- In a cabinet's cable wireway, motor and control cables rise from the floor. This part gives them something to be tied to, at three heights.
- Datum: the wireway's left wall, a steel sheet, at x 0; the plane in which the cables are tied, at y 0.
- The wall has two M5 threads, 18 mm behind that plane and 24 mm apart in height.
- Right limit: frame members at x 95. The wall is lowered in past them with this part on it.
- Up to six cables side by side, held by ordinary cable ties.
- Load: the cables' weight, and a fitter who pulls down with 100 N at x 80.
- Indoors. 1,200 a year.

An angle does this job: one leg on the wall, one across the wireway. It is laser cut from 3 mm galvanised sheet and bent once.

The wall leg is 30 mm long, with two 5.5 mm holes over the threads. The arm reaches 92 mm, so it uses the wireway's width and still passes the frame members with 3 mm to spare. Four upright slots, 4 x 12, at 20 mm pitch let ties loop through the arm and round one or two cables each.

At 40 mm high the arm is stiff against the downward pull. At the first slot, 60 mm from the load, 100 × 60 / 778 = 8 MPa. It is much softer from front to back, where only the 3 mm thickness counts; the cables don't pull that way.

The wall leg sets the thickness. Its screws sit 18 mm behind the arm, so the downward pull twists the leg between bend and screws: 3 × 100 × 80 / (40 × 3²) = 67 MPa in shear, which soft galvanised sheet bears. In 2 mm sheet it would be 150 MPa, at which the leg can yield and leave the arm drooping.

The part is tumbled after cutting, so that no burr cuts into a tie or a cable's sheath.

The part in FreeCAD (millimetres):

```python
"""Cable support."""

import math

import FreeCAD as App
import Part
from FreeCAD import Vector

SHEET_T = 3  # at 2, a fitter's pull on the arm could twist the wall leg until it yields
CLEAR = {3: 3.4, 4: 4.5, 5: 5.5, 6: 6.6, 8: 9, 10: 11, 12: 13.5}  # clearance holes, ISO 273
BRACKET_SCREWS = [(18, -12), (18, 12)]  # behind and above a bracket's middle


def wireway_angle(reach, height):
    t = SHEET_T
    c = 2 * t  # the bend's centre in x and y; inside radius t, outside radius 2 * t
    z = -height / 2

    def bend(r, start, end):
        middle = c - r * math.sqrt(0.5)
        return Part.Arc(Vector(*start, z), Vector(middle, middle, z), Vector(*end, z)).toShape()

    def line(start, end):
        return Part.makeLine(Vector(*start, z), Vector(*end, z))

    section = Part.Wire([
        line((0, 30), (0, c)),
        bend(2 * t, (0, c), (c, 0)),
        line((c, 0), (reach, 0)),
        line((reach, 0), (reach, t)),
        line((reach, t), (c, t)),
        bend(t, (c, t), (t, c)),
        line((t, c), (t, 30)),
        line((t, 30), (0, 30)),
    ])
    angle = Part.Face(section).extrude(Vector(0, 0, height))
    holes = [
        Part.makeCylinder(CLEAR[5] / 2, t + 2, Vector(-1, y, z), Vector(1, 0, 0))
        for y, z in BRACKET_SCREWS
    ]
    return angle.cut(holes)


support = wireway_angle(92, 40)
for x in (20, 40, 60, 80):  # slots for ties
    support = support.cut(Part.makeBox(4, SHEET_T + 2, 12, Vector(x - 2, -1, -6)))

result = support
Part.show(result)
```
